A hobby servo needs its underside closed against dust, and its circuit board kept in place. Sizes in mm from the middle of the underside, y toward the lead, z up.

- The case ends at z 3: 40.8 x 20.1 outside, walls 1.05, corner bosses of radius 2 round the screws.
- Four screws enter from below at (±7.35, ±17.9): 2 thick, heads 3.2 x 1.2, bearing at z 1.4. They must not touch the table.
- The board's underside is at z 9. It is stopped above by ledges at (±8.4, 1.2) and (±8.4, 13.2), and may rattle by 0.2 at most.
- The motor is 17 across at y -9.8. Its can ends at z 2.4, and its tags reach down to z 1.3.
- A rubber grommet crosses the lead end at z 3.2; its neck is 7.34 x 3.74 and should be squeezed by 0.17 all round. Its flange, 8.6 x 4.2 and 1 thick, lies behind the end wall.
- 300,000 a year.

The motor leaves only 1.3 mm above the table, and that decides the floor: 1.1 mm thick, clear of the tags by 0.2 mm. The part is a shallow tray, injection moulded in glass-filled nylon.

Four slim posts rise to z 8.8 beneath the board's ledges. They hold the board with 0.2 mm of play and need no screws. They taper from 2.0 to 1.7 mm, so they leave the mould easily.

A lip 0.8 mm high steps inside the case wall with 0.1 mm of play, which gives dust a bent path. It is cut away beside the motor, where there is no room for it, and across the whole motor end. In those places the path is straight, and only the flat faces of the seam, 0.9 mm wide, keep dust out.

The corners stay solid round the screws. Seats 3.5 mm wide and 1.4 mm deep sink the heads 0.2 mm below the underside. The lead end has its share of a 7 x 3.4 mm notch, which presses the grommet's neck onto the lead.

The part in CadQuery (millimetres):

```python
"""Bottom cover."""

import cadquery as cq

LENGTH = 40.8
WIDTH = 20.1
LOWER_SEAM = 3
CORNER_R = 1.3
FOOT_R = 0.8
DRAFT = 0.5
WALL = 1.05
FLOOR = 1.1
LIP, LIP_HIGH, LIP_PLAY, LIP_ANGLE = 0.65, 0.8, 0.1, 5  # dust lip at the seam
SEAM_BREAK = 0.15  # edge of the bottom cover at its seam
BLEND = 0.4
OUTPUT_Y = 10.2
STAGE_1 = (0.3, 9, 51)  # gear stages of the servo; here they only place the motor
STAGE_4 = (0.55, 10, 30)


def centres(stage):
    module, pinion, wheel = stage
    return module * (pinion + wheel) / 2


MIDDLE_Y = OUTPUT_Y - centres(STAGE_4)
MOTOR_Y = MIDDLE_Y - centres(STAGE_1)
END_PLAY = 0.2
DECK_Z = (20.4, 21.7)
MOTOR_D = 17
MOTOR_LONG = 18
MOTOR_BACK = DECK_Z[0] - MOTOR_LONG
SCREW_PITCH, BOSS_R = (14.7, 35.8), 2
CLEAR_D = 2.2
HEAD_SEAT_D = 3.5
HEAD_SEAT_Z = 1.4
SCREW_PLACES = [(sx * SCREW_PITCH[0] / 2, sy * SCREW_PITCH[1] / 2) for sx in (-1, 1) for sy in (-1, 1)]
BOARD_Z = 9
POST_X, POST_YS, POST_D = 7.6, (1.2, 13.2), 1.9
LEAD_Z = 3.2
NECK = (7, 3.4)
GROMMET_FLANGE = (8.6, 4.2)
GROMMET_INSIDE = 1
BOTTOM = (True, True, False)


def rounded(width, height, radius):
    return cq.Sketch().rect(width, height).vertices().fillet(radius)


def bay(z, inset, boss_r):
    """The room inside the case at height z: its plan less the four screw bosses."""
    x, y = WIDTH / 2 - inset, LENGTH / 2 - inset
    sx, sy = SCREW_PITCH[0] / 2, SCREW_PITCH[1] / 2
    bx, by = sx - boss_r, sy - boss_r
    return (
        cq.Workplane("XY", origin=(0, 0, z))
        .moveTo(bx, -y)
        .lineTo(bx, -sy)
        .tangentArcPoint((sx, -by), relative=False)
        .lineTo(x, -by)
        .lineTo(x, by)
        .lineTo(sx, by)
        .tangentArcPoint((bx, sy), relative=False)
        .lineTo(bx, y)
        .lineTo(-bx, y)
        .lineTo(-bx, sy)
        .tangentArcPoint((-sx, by), relative=False)
        .lineTo(-x, by)
        .lineTo(-x, -by)
        .lineTo(-sx, -by)
        .tangentArcPoint((-bx, -sy), relative=False)
        .lineTo(-bx, -y)
        .close()
    )


lip_inset, lip_top = WALL + LIP_PLAY, LOWER_SEAM + LIP_HIGH
lip = (  # it gives way to the motor
    bay(LOWER_SEAM, lip_inset, BOSS_R + LIP_PLAY)
    .extrude(LIP_HIGH, taper=LIP_ANGLE)
    .cut(
        cq.Workplane("XY", origin=(0, -LENGTH / 4, LOWER_SEAM))
        .box(WIDTH - 2 * (lip_inset + LIP), LENGTH / 2, LIP_HIGH, centered=BOTTOM)
    )
    .cut(
        cq.Workplane("XY", origin=(0, MOTOR_Y, LOWER_SEAM))
        .box(WIDTH, MOTOR_D / 2, LIP_HIGH, centered=BOTTOM)
    )
)
tray = (
    bay(FLOOR, lip_inset + LIP, BOSS_R + LIP_PLAY + LIP)
    .extrude(lip_top - FLOOR)
    .faces("<Z")
    .edges()
    .fillet(BLEND)
)
cover = (
    cq.Workplane("YX", origin=(0, 0, LOWER_SEAM))
    .placeSketch(rounded(LENGTH, WIDTH, CORNER_R))
    .extrude(LOWER_SEAM, taper=2 * DRAFT)
    .faces("<Z")
    .edges()
    .fillet(FOOT_R)
    .faces(">Z")
    .edges()
    .chamfer(SEAM_BREAK)
    .union(lip)
)

# tray, with room for the motor's end and the grommet's flange
motor_end = (
    cq.Workplane("XY", origin=(0, MOTOR_Y, MOTOR_BACK - 0.3))
    .circle((MOTOR_D + 0.4) / 2)
    .extrude(lip_top - (MOTOR_BACK - 0.3))
)
flange = (
    cq.Workplane("XY", origin=(0, LENGTH / 2 - WALL - GROMMET_INSIDE, FLOOR))
    .box(GROMMET_FLANGE[0] + 0.2, 2 * GROMMET_INSIDE, lip_top, centered=BOTTOM)
)
neck = (
    cq.Workplane("XZ", origin=(0, LENGTH / 2 + 1, LEAD_Z))
    .placeSketch(rounded(*NECK, 0.8))
    .extrude(WALL + 2)
)
cover = cover.cut(tray).cut(motor_end).cut(flange).cut(neck)

# posts that trap the board under its ledges
post = cq.Solid.makeCone((POST_D + 0.1) / 2, (POST_D - 0.2) / 2, BOARD_Z - END_PLAY - FLOOR)
for side in (-1, 1):
    for y in POST_YS:
        cover = cover.union(cq.Workplane(obj=post.translate(cq.Vector(side * POST_X, y, FLOOR))))

# sunk seats of the case screws
seats = cq.Workplane("XY").pushPoints(SCREW_PLACES).circle(HEAD_SEAT_D / 2).extrude(HEAD_SEAT_Z)
clearance = cq.Workplane("XY").pushPoints(SCREW_PLACES).circle(CLEAR_D / 2).extrude(LOWER_SEAM)
cover = cover.cut(seats).cut(clearance)

result = cover
```
